Four of the servo motors in our robot carry a pinion shrunk onto the shaft. As a safeguard, an M8 class 12.9 screw in the shaft's end holds each pinion on, and we need the piece between screw head and pinion.

The pinion bores are 32 mm on one motor and 24 on the other three, and one piece should fit all. The bore is open in front of the shaft's end, so the screw's 29 kN must cross it. The screw head is 13 across. On the 32 mm pinion the piece sits in a recess 40.5 across and 4 deep; in every gear room it may be 10 high at most. It runs in grease at up to 4,000 rpm. Four per robot, 4,000 a year.

This washer is really a small round plate, held at its rim and pushed at its centre. It is 40 mm across, which fits the 40.5 recess and leaves a 3 mm ring of contact round the 32 mm bore, between the broken edges. The hole is 9, for M8.

Thickness decides whether it survives. The load moves from a mean radius of 5.7 under the head to about 18 at the rim, so a cut across the diameter carries 29,000 / π x 12.3 = 114 N m. At 8 mm thick that is 114,000 / (31 x 8² / 6) = 340 MPa on average, and roughly twice that at the hole's edge. Mild steel would yield, so it is 42CrMo4, turned from bar and hardened. At 5 mm the average alone would be near 880 MPa.

Edges are broken by 0.5.

The model, in CadQuery:

```python
"""End washer."""

import cadquery as cq

BREAK = 0.5
CLEAR = {3: 3.4, 4: 4.5, 5: 5.5, 6: 6.6, 8: 9, 10: 11, 12: 13.5, 16: 17.5, 20: 24}

SHAFT_SCREW = 8
END_WASHER_D, END_WASHER_T = 40, 8

result = (
    cq.Workplane("XY")
    .circle(END_WASHER_D / 2)
    .circle(CLEAR[SHAFT_SCREW] / 2)
    .extrude(END_WASHER_T)
    .edges("%CIRCLE")
    .chamfer(BREAK)
)
```
